A small gas spring stands a forklift's steering tiller up when the driver lets go. This part is the pivot at the spring's lower end.

- It sits in reamed 6 mm holes in two ears, each 6 mm thick, with 19 mm between them.
- The spring's eye, 16 mm wide with a 6.1 mm bore, lies in the middle and turns through about 80°.
- The spring pushes with 350 N.
- When the tiller folds down, its channel-shaped arm passes over the ears with 32 mm between its flanges, only 0.5 mm clear on each side. Nothing may stand out there.
- It must not wander endways, and must come out for a new spring.
- Use at -25 °C and in damp air.

The folding arm leaves 0.5 mm outside the ears, so no head or clip can sit there. The pin has to be held from within. I make it 30 mm long, which ends it 0.5 mm inside each ear's outer face, and cut two grooves between the ears for bought 5 mm retaining clips. The clips lie between eye and ears: the eye stays centred, the pin cannot wander, and both clips pull off when the spring is changed.

The diameter is 5.95 mm, which slides into the reamed holes and lets the eye turn. Each ear carries 175 N, and the bending moment in the middle is 175 x (12.5 - 4) = 1.5 Nm, or 72 MPa. At the grooves, where 5 mm remains, it is about 57 MPa. C45 has plenty in hand.

It is turned from bright bar, with 0.5 mm chamfers to start it through the holes, and zinc-plated.

The part in CadQuery (millimetres):

```python
"""Lower dowel."""

import cadquery as cq

EAR_Y, EAR_T = 9.5, 6
PIVOT_CLIP, PIVOT_GROOVE = (5, 11, 0.7), 0.8  # DIN 6799
LOWER_CLIP_Y = EAR_Y - 1


def turned(*points):
    """A profile of (diameter, z), revolved about z."""
    return (
        cq.Workplane("XZ")
        .polyline([(d / 2, z) for d, z in points])
        .close()
        .revolve(360, (0, 0, 0), (0, 1, 0))
    )


def pivot_pin(half, clip_y):
    """The gas spring's eye turns on it, between two clips that lie inside the fork."""
    d, root = 5.95, PIVOT_CLIP[0]
    end = [
        (d, clip_y),
        (root, clip_y),
        (root, clip_y + PIVOT_GROOVE),
        (d, clip_y + PIVOT_GROOVE),
        (d, half - 0.5),
        (d - 1, half),
        (0, half),
    ]
    return turned(*end, *[(across, -z) for across, z in end[::-1]])


result = pivot_pin(EAR_Y + EAR_T - 0.5, LOWER_CLIP_Y)
```
